3.6 million a year are needed of the conductor that joins two spring-clamped wires in a 5.2 mm wide terminal. Datum: the point where the undersides of its two halves meet; u falls outward at 20° on each side, v is square to it, z starts at the closed side.

- Housing: room from z 0.6 to 5.2 and out to u 19.4; polyamide ceiling at v 9.1 over the ends, which may be bitten into. The bar enters along z and must stay in.
- Wire: up to 2.8 mm, along v, between u 15.2 and 18.3, z 1.2 to 4.2.
- Spring: holding leg 1.4 mm wide, its back at u 9.3, z 2.7; below v 2.3 it ends in a foot 3.4 mm wide. It presses with 9 N and passes on a 50 N upward pull.
- Release nose: outer face at u 14.48, needs guiding; reaches z 4.48 above v 7.3.
- Jumper prongs: openings 1.3 x 1.6 mm at u 1.95 and 6.35, z 2.6.
- 24 A; 300 A for one second, so at least 2.5 mm².

One piece of copper can carry the current and also close the spring's force, which spares a separate frame. It is stamped and folded from 0.9 mm ETP copper in a progressive die, then tinned.

The full width of 4.5 mm gives 4.05 mm². Beside a prong opening 2.61 mm² remain, and at the relief for the side fold 2.56 mm², still above the limit.

Each end turns up at u 18.4 as the contact face. Two ribs, 0.15 mm high, carry the wire. A barb on top reaches v 9.3 and bites 0.2 mm into the ceiling.

A side plate folds up at z 4.2 to 5.1, clear of the wire. Its notch lets the release nose pass and guides it at u 14.6. A tab bent from the plate backs the spring at u 9.3 from v 2.4 to 6.1. At 9 N, with a 1.95 mm lever, it bends at 35 MPa; its lower edge takes the pull, to be tested.

The part in CadQuery (millimetres):

```python
"""Current bar. Each half is drawn with u as x and v as y, then leaned and raised: the datum ends at x 0, y 25.1."""

from math import cos, radians, sin
import cadquery as cq

PITCH = 5.2
RIDGE = 25.1
LEAN = 20
COS, SIN, MID = cos(radians(LEAN)), sin(radians(LEAN)), PITCH / 2
WALL = 0.6
LEDGE = 12.3
WELL_IN = 0.2
WELL_OUT = 8.1
WELL_U = (WELL_IN + WELL_OUT) / 2
SHAFT_PITCH = 4.4
SHAFT_US = (WELL_U - SHAFT_PITCH / 2, WELL_U + SHAFT_PITCH / 2)
POST_U = 11
BAR_T, BAR_W, BAR_R, RIDGE_R, CORNER_R = 0.9, 4.5, 0.75, 0.9, 0.45
BAR_FRONT, FOLD, RIDGE_U = WALL + BAR_W, BAR_R + BAR_T, RIDGE_R * SIN / COS
PLATE_BACK = BAR_FRONT - BAR_T
CONTACT_U, CONTACT_TOP, CONTACT_W = 18.4, 9, 3.5  # the upturned end that the wire is pressed on
RIB_VS, RIB_Z, RIB_L, RIB_W, RIB_H = (3.3, 7), WALL + CONTACT_W / 2, 1.9, 1.1, 0.15  # two embossed ribs carry the wire
BAR_END = CONTACT_U + BAR_T
TOOTH_TOP = CONTACT_TOP + 0.3
TOOTH = [(CONTACT_TOP, 3.8), (TOOTH_TOP, 3.7), (CONTACT_TOP, 2.6)]  # v, z of a barb that bites 0.2 into the housing
PLATE_IN, PLATE_OUT, PLATE_TOP = 9.5, 19, 8.8
RELIEF_IN, RELIEF_OUT = 8.8, 10.7
NOTCH_IN, NOTCH_OUT, NOTCH_V = 12.6, 14.6, 6.5  # its outer edge guides the pusher's nose
TAB_LOW, TAB_HIGH = 2.4, 6.1
TAB_END = 0.9  # the tab reaches across behind the spring
WINDOW_L, WINDOW_W = 1.3, 1.6  # one for each jumper prong, which is split and springs against its sides
SPRING_T = 0.3
SPRING_R = 1.4
LOOP_R = SPRING_R + SPRING_T
HEEL_U = POST_U - LOOP_R


def outline(*corners):
    """A face through corners (x, y) or (x, y, radius)."""
    face = cq.Sketch().polygon([c[:2] for c in (*corners, corners[0])])
    for x, y, radius in (c for c in corners if len(c) == 3):
        face.reset().vertices(cq.selectors.NearestToPointSelector((x, y, 0))).fillet(radius)
    return face.reset()


FOLD_OUT, TAB_ROOT = CONTACT_U - BAR_R, HEEL_U + BAR_R
PLATE = [(FOLD_OUT, FOLD),  # a square relief between the two folds
         *[(u, v, CORNER_R) for u, v in ((PLATE_OUT, FOLD), (PLATE_OUT, PLATE_TOP), (NOTCH_OUT, PLATE_TOP), (NOTCH_OUT, NOTCH_V),
                                         (NOTCH_IN, NOTCH_V), (NOTCH_IN, PLATE_TOP), (PLATE_IN, PLATE_TOP))],
         (PLATE_IN, TAB_HIGH + 1), (TAB_ROOT, TAB_HIGH)]  # bend relief at the tab

# half the ridge, a wing and its upturned end
RIDGE_TOP = RIDGE_R + BAR_T
half = (
    cq.Workplane("XY", origin=(0, 0, WALL))
    .moveTo(RIDGE_U - RIDGE_R * SIN, RIDGE_R * COS - RIDGE_R)
    .radiusArc((RIDGE_U, 0), RIDGE_R)
    .lineTo(FOLD_OUT, 0)
    .radiusArc((BAR_END, FOLD), -FOLD)
    .lineTo(BAR_END, TOOTH_TOP)
    .lineTo(CONTACT_U, TOOTH_TOP)
    .lineTo(CONTACT_U, FOLD)
    .radiusArc((FOLD_OUT, BAR_T), BAR_R)
    .lineTo(RIDGE_U, BAR_T)
    .radiusArc((RIDGE_U - RIDGE_TOP * SIN, RIDGE_TOP * COS - RIDGE_R), -RIDGE_TOP)
    .close()
    .extrude(BAR_W)
)

# room for the side plate, and the barb
relief = (
    cq.Workplane("YZ", origin=(RELIEF_IN, 0, 0))
    .polyline([(-1, BAR_FRONT - FOLD), (FOLD, BAR_FRONT - FOLD), (FOLD + 1, WALL + CONTACT_W),
               (CONTACT_TOP, WALL + CONTACT_W), *TOOTH, (CONTACT_TOP, 0), (LEDGE, 0), (LEDGE, PITCH), (-1, PITCH)])
    .close()
    .extrude(BAR_END)
)

# its fold
fold = (
    cq.Workplane("YZ", origin=(RELIEF_OUT, 0, 0))
    .moveTo(0, BAR_FRONT - FOLD)
    .radiusArc((FOLD, BAR_FRONT), FOLD)
    .lineTo(FOLD, PLATE_BACK)
    .radiusArc((BAR_T, BAR_FRONT - FOLD), -BAR_R)
    .close()
    .extrude(FOLD_OUT - RELIEF_OUT)
)

plate = (
    cq.Workplane("XY", origin=(0, 0, PLATE_BACK))
    .placeSketch(outline(*PLATE, (TAB_ROOT, TAB_LOW), (RELIEF_OUT, TAB_LOW, CORNER_R), (RELIEF_OUT, FOLD)))
    .extrude(BAR_T)
)

# the tab backs the spring, so that the clamping force stays in metal
tab = (
    cq.Workplane("XZ", origin=(0, TAB_HIGH, 0))
    .placeSketch(outline((RELIEF_OUT, BAR_FRONT), (HEEL_U - BAR_T, BAR_FRONT, FOLD), (HEEL_U - BAR_T, TAB_END),
                         (HEEL_U, TAB_END), (HEEL_U, PLATE_BACK, BAR_R), (RELIEF_OUT, PLATE_BACK)))
    .extrude(TAB_HIGH - TAB_LOW)
)

windows = (
    cq.Workplane("XY", origin=(0, 0, MID))
    .pushPoints([(u, BAR_T / 2) for u in SHAFT_US])
    .box(WINDOW_L, BAR_T, WINDOW_W)
    .edges("|Y")
    .fillet(CORNER_R)
)

# ribs, and their hollows behind
rib_bases = (
    cq.Sketch()
    .push([(RIB_Z, v) for v in RIB_VS])
    .rect(RIB_L + 2 * RIB_H, RIB_W + 2 * RIB_H)
    .reset()
    .vertices()
    .fillet(CORNER_R)
    .reset()
)
ribs = cq.Workplane("ZY").placeSketch(rib_bases).extrude(RIB_H, taper=45)

half = (
    half.cut(relief)
    .union(fold)
    .union(plate)
    .union(tab)
    .cut(windows)
    .union(ribs.translate((CONTACT_U, 0, 0)))
    .cut(ribs.translate((BAR_END, 0, 0)))
)

bar = (
    half.rotate((0, 0, 0), (0, 0, 1), -LEAN)
    .translate((0, RIDGE, 0))
    .mirror("YZ", union=True)
)

result = bar
```
